The last gear stage of a robot's wrist turns the tool. A slim gearbox drives this part, which drives the tool's gear.

- Datum: the rear end of this part, where the gearbox's 6 mm output shaft enters by 14 mm; a 2 mm cross pin at 10 mm joins them.
- Two ball bearings, 10 × 22 × 6 mm, at 1 to 7 and 32 to 38 mm, carry it in a sleeve. The sleeve's outside is 0.3 mm eccentric to them, so turning it trims the centre distance and sets the backlash.
- The driven gear has 63 teeth of module 1, 20° pressure angle, at 50 to 62 mm. The centre distance is 40 mm.
- The bore round the teeth is 20 mm, and reaches to 66 mm.
- Peak torque at the driven gear: 18 N m, both ways, greased.
- Low backlash matters, and so does wear.
- Build rate: 500 a year.

Centre distance and module leave 2 × 40 − 63 = 17 teeth, the fewest that escape undercutting at 20°. The tips measure 19 mm and fit the 20 mm bore. The teeth are 14 mm long, so they overlap the driven gear by 1 mm at each end.

The tooth force is 18 / 0.0315 = 571 N. Over 12 mm of face that bends a tooth with about 160 MPa. 42CrMo4 carries it, and induction hardening resists the wear. Teeth and journal are one piece, since a separate pinion would have only about 2 mm of wall round a 10 mm journal.

The gear overhangs the front bearing by 21 mm. That puts about 130 MPa in the 10 mm journal, which is solid there; the reamed socket ends well behind. A 13 mm neck follows. It is the front bearing's shoulder, and being thinner than the 14.5 mm tooth root, it lets the hob run out. The journal is ground after hardening.

CAD program (CadQuery, mm):

```python
"""Twist pinion. It lies along z, and its rear end, the brief's datum, is at z = 84."""

import math
import cadquery as cq


def polar(r, angle):
    return r * math.cos(math.radians(angle)), r * math.sin(math.radians(angle))


M5_GRIP = 0.005
TWIST_PINION = {"module": 1, "teeth": 17, "start": 133, "end": 147}
BACKLASH = 0.005
GEARBOX_X = (23, 83)
STUB_D = 6
PINION_PIN = 94
PINION_BEARINGS = (85, 116)
CARTRIDGE_X = (22, PINION_BEARINGS[1] + 6)


def turn(profile):
    """Revolves a profile of (radius, level) corners about z."""
    return cq.Workplane("XZ").polyline(profile).close().revolve(360, (0, 0, 0), (0, 1, 0))


def flank(module, teeth, backlash=BACKLASH):
    """An involute flank from root to tip: radius, and half the tooth's angle there."""
    pitch_r = module * teeth / 2
    base_r = pitch_r * math.cos(math.radians(20))
    involute = lambda r: math.tan(math.acos(base_r / r)) - math.acos(base_r / r)
    half = (math.pi * module / 2 - backlash) / (2 * pitch_r) + involute(pitch_r)
    return [(r, math.degrees(half - involute(max(r, base_r)))) for r in (pitch_r + module * rise for rise in (-1.25, -0.5, 0.25, 1))]


def toothed(module, teeth, start, end):
    (root, wide), low, middle, tip = flank(module, teeth)
    step = 360 / teeth
    outline = cq.Workplane("XY", origin=(0, 0, start)).moveTo(*polar(root, -wide))
    for k in range(teeth):
        at = k * step
        outline = (
            outline
            .lineTo(*polar(low[0], at - low[1]))
            .threePointArc(polar(middle[0], at - middle[1]), polar(tip[0], at - tip[1]))
            .threePointArc(polar(tip[0], at), polar(tip[0], at + tip[1]))
            .threePointArc(polar(middle[0], at + middle[1]), polar(low[0], at + low[1]))
            .lineTo(*polar(root, at + wide))
            .threePointArc(polar(root, at + step / 2), polar(root, at + step - wide))
        )
    return outline.close().extrude(end - start)


PINION_START = GEARBOX_X[1] + 1
PINION_SHAFT = [(4.5, PINION_START), (5 + M5_GRIP, PINION_START + 0.5), (5 + M5_GRIP, CARTRIDGE_X[1]), (6.5, CARTRIDGE_X[1]), (6.5, TWIST_PINION["start"])]

# The reamed socket, with its pilot drill running on 1 mm to a conical point
SOCKET_END = PINION_START + 15
PILOT_D = STUB_D - 0.1
PINION_SOCKET = [
    (0, PINION_START),
    (STUB_D / 2, PINION_START),
    (STUB_D / 2, SOCKET_END),
    (PILOT_D / 2, SOCKET_END),
    (PILOT_D / 2, SOCKET_END + 1),
    (0, SOCKET_END + 1 + 0.18 * PILOT_D),
]

pin_hole = cq.Workplane("YZ", origin=(0, 0, PINION_PIN)).circle(2 / 2).extrude(5, both=True)

pinion = (
    turn([(0, PINION_START), *PINION_SHAFT, (0, TWIST_PINION["start"])])
    .union(toothed(**TWIST_PINION))
    .cut(turn(PINION_SOCKET))
    .cut(pin_hole)
)

result = pinion
```
